A crawler's camera carrier has a round electronics cavity that opens to the rear. We need its closure, which must come off for service and also carry the gas fill valve.

1. The cavity's bore is 50 mm, with a 0.5 mm lead-in chamfer at its mouth. The flat face round it has four M3 threads on a 58 mm circle, at 45 degrees to the vertical, and its upper edge is 36 mm above the bore's centre.
2. The valve has an M8 x 1 stem, 8 mm long, and seals with an O-ring under its 14 mm shoulder, which is 3 mm high. It belongs in the centre.
3. Inside pressure reaches 2 bar. Outside there may be 10 m of dirty water.
4. A lift box stands 30 mm behind the face, so closure and valve together must stay within 25 mm.
5. Crews hose the robot down and drag it past brickwork.

Make 120 a year.

Two bar on a 50 mm bore pushes with 0.2 × 1963 = 393 N, about 98 N for each M3 screw. That load is small, so sealing and the valve's thread decide the shape.

I turn the cover from aluminium 6061-T6, with a 66 mm flange, 4 mm thick, and a 49.95 mm spigot that enters the bore by 5 mm. The O-ring lies in a groove round the spigot. It seals against the bore, so the seal doesn't depend on how evenly the screws are tightened.

A 42 mm recess, 3 mm deep, lightens the inside and leaves a 6 mm web. That gives the M8 x 1 valve six turns of thread, and at 2 bar the web sees less than 10 MPa, even at the valve's hole.

The screws are countersunk, so their heads don't stand out where the robot scrapes along a wall. Flange and spigot have 0.5 mm chamfers.

The part in FreeCAD (millimetres):

```python
"""Roll cover, the closure of the carrier's cavity. z runs forward along the bore's axis; the flat face round the bore lies at z = 92."""

import FreeCAD as App
import Part
from FreeCAD import Vector
from math import cos, radians, sin

FIT = 0.05
LEAD_IN = 0.5
CLEAR = {1.6: 1.8, 2: 2.4, 2.5: 2.9, 3: 3.4, 4: 4.5, 5: 5.5, 6: 6.6, 8: 9}  # ISO 273 medium
GROOVE = {1.5: (2.1, 1.15), 2: (2.7, 1.55)}  # O-ring cord: groove width and depth, 23% squeeze
PORT_D = 8
CARRIER = (92, 175)
ROLL_CAVITY, ROLL_COVER_D, ROLL_COVER_T, ROLL_COVER_PCD = 50, 66, 4, 58
Z = Vector(0, 0, 1)


def polar(r, angle):
    return (r * cos(radians(angle)), r * sin(radians(angle)))


def circle_of(pcd, count, first=0):
    return [polar(pcd / 2, first + 360 * k / count) for k in range(count)]


def on_z(z, points):
    return [Vector(x, y, z) for x, y in points]


def cylinder(d, start, end):
    return Part.makeCylinder(d / 2, end - start, Vector(0, 0, start))


def ring(inner, outer, start, end):
    return cylinder(outer, start, end).cut(cylinder(inner, start, end))


def countersunk(d, depth, point):
    """A screw hole that runs up from its head at the point."""
    head = 2.24 * d + 0.2
    sink = (head - CLEAR[d]) / 2
    cone = Part.makeCone(head / 2, CLEAR[d] / 2, sink, point, Z)
    return cone.fuse(Part.makeCylinder(CLEAR[d] / 2, depth - sink, point + Z * sink, Z))


ROLL_COVER_SCREWS = circle_of(ROLL_COVER_PCD, 4, 45)
ROLL_COVER_GROOVE = CARRIER[0] + 1.5


def make_roll_cover():
    face, (width, depth) = CARRIER[0] - ROLL_COVER_T, GROOVE[1.5]
    top = CARRIER[0] + 5

    flange = cylinder(ROLL_COVER_D, face, CARRIER[0])
    flange = flange.makeChamfer(LEAD_IN, [e for e in flange.Edges if isinstance(e.Curve, Part.Circle)])
    spigot = cylinder(ROLL_CAVITY - FIT, CARRIER[0], top)
    spigot = spigot.makeChamfer(LEAD_IN, [e for e in spigot.Edges if abs(e.BoundBox.ZMin - top) < 0.01])
    cover = flange.fuse(spigot).removeSplitter()

    cover = cover.cut(ring(ROLL_CAVITY - 2 * depth, ROLL_CAVITY + 1, ROLL_COVER_GROOVE, ROLL_COVER_GROOVE + width))
    cover = cover.cut(cylinder(ROLL_CAVITY - 8, top - 3, top))
    cover = cover.cut(cylinder(PORT_D, face, face + ROLL_COVER_T + 5))  # M8 x 1, for the head's fill valve
    for point in on_z(face, ROLL_COVER_SCREWS):
        cover = cover.cut(countersunk(3, ROLL_COVER_T, point))
    return cover.removeSplitter()


result = make_roll_cover()
Part.show(result)
```
